- Two cables, each 2.5 mm across, leave a sealed transducer head. This part must hold them so that no pull reaches their solder joints.
- Datum: the flat seat in the head's roof; y along the cables, x across, centred between them (mm).
- Cables: at x ±2. The seat has a round groove 1.15 deep for each, over y 59 to 69.
- From y 59 down to 41 the cables bend away through a slot 8 wide in the roof.
- M3 threads in the seat at (±6.5, 64), for countersunk screws, head 5.6.
- A vibrating ceramic lies 2.75 below the seat; neither cable nor clamp may touch it.
- The pocket is 28 wide and starts at y 43. Purge gas must pass along both sides.
- Dry nitrogen, up to 60 °C; 120 a year.

There is only 2.75 mm between seat and ceramic, so the clamp is a flat PEEK plate 2.2 mm thick, which leaves 0.55 mm clear. PEEK insulates and is stiff enough at that thickness. It is milled from bar in two set-ups.

Two round grooves, 1.15 mm deep, face those in the seat. Together they make an opening 2.3 mm high for a 2.5 mm cable, a squeeze of 0.2 mm over a 10 mm land. The round walls grip the jacket without a sharp edge. Square ends at y 59 and 69 would press 0.1 mm into it, so each groove opens there by 0.2 mm, in a ball shape that keeps its outer edge clear of the jacket. These mouths take 0.7 mm from each end of the land, and leave 8.5 mm at the full squeeze. The seat's own grooves end square and press 0.1 mm from the other side; the same 0.2 mm mouths are asked of the roof's designer.

Ahead of the land a trough 8 mm wide gives the cables room to start their bend. Its 0.8 mm floor stays between them and the ceramic.

The countersinks are 1.45 mm deep, so the two screw heads lie flush on the ceramic's side. At 22 mm wide the plate leaves 3 mm on each side of the pocket for gas.

CAD program (FreeCAD, mm):

```python
"""Cable clamp. Its trough keeps both cables off the piezo, and the grooves behind it squeeze them against those of the housing, so that no pull reaches the solder.
x and y are the brief's; z = 0 is the face toward the ceramic, and z rises to the seat at 2.2"""

import FreeCAD as App
import Part
from FreeCAD import Vector

CABLE_WAY_W = 8
CONDUIT_AT = (0, 41)
M3_HEAD = (5.6, 6.3, 3.4)
CLIP_R = 2.2
CLAMP_W, CLAMP_Y, CLAMP_T, CLAMP_FLOOR, CLAMP_LAND = 22, (44, 69), 2.2, 0.8, 10
CLAMP_SCREWS = [(-6.5, 64), (6.5, 64)]
CABLE_D = 2.5
GROOVE_X, SQUEEZE = 2, 0.2  # each has its own groove in the clamp
MOUTH = 0.2  # a groove opens by this at its ends, where a square edge would press into the jacket
LAND_Y = (CLAMP_Y[1] - CLAMP_LAND, CLAMP_Y[1])


def strip(width, y0, y1, r, z, height):
    """A block with rounded corners, symmetric about y."""
    box = Part.makeBox(width, y1 - y0, height, Vector(-width / 2, y0, z))
    upright = [e for e in box.Edges if e.BoundBox.ZLength > height / 2]
    return box.makeFillet(r, upright)


def cable_way():
    """Before the land on which the clamp grips."""
    return strip(CABLE_WAY_W, CONDUIT_AT[1], LAND_Y[0], CLIP_R, CLAMP_FLOOR, CLAMP_T)


def countersunk(shape, at, head):
    """A screw hole with its countersink in the underside."""
    base = Vector(at[0], at[1], 0)
    shape = shape.cut(Part.makeCylinder(head[2] / 2, CLAMP_T + 1, base))
    return shape.cut(Part.makeCone(head[1] / 2, 0, head[1] / 2, base))  # 90 degrees


def cable_grooves(z):
    """A round seat for each cable, across the land."""
    return [
        Part.makeCylinder(CABLE_D / 2, CLAMP_LAND + 2 * CLIP_R, Vector(x, LAND_Y[0] - CLIP_R, z), Vector(0, 1, 0))
        for x in (-GROOVE_X, GROOVE_X)
    ]


def groove_mouths(z):
    """A ball at both ends of each groove, which stays above the trough's floor."""
    return [
        Part.makeSphere(CABLE_D / 2 + MOUTH, Vector(x, y, z), Vector(0, 1, 0))
        for x in (-GROOVE_X, GROOVE_X)
        for y in LAND_Y
    ]


clamp = strip(CLAMP_W, *CLAMP_Y, CLIP_R, 0, CLAMP_T)
clamp = clamp.cut(cable_way())
for groove in cable_grooves(CLAMP_T + SQUEEZE / 2):
    clamp = clamp.cut(groove)
for mouth in groove_mouths(CLAMP_T + SQUEEZE / 2):
    clamp = clamp.cut(mouth)
for at in CLAMP_SCREWS:
    clamp = countersunk(clamp, at, M3_HEAD)

result = clamp.removeSplitter()
Part.show(result)
```
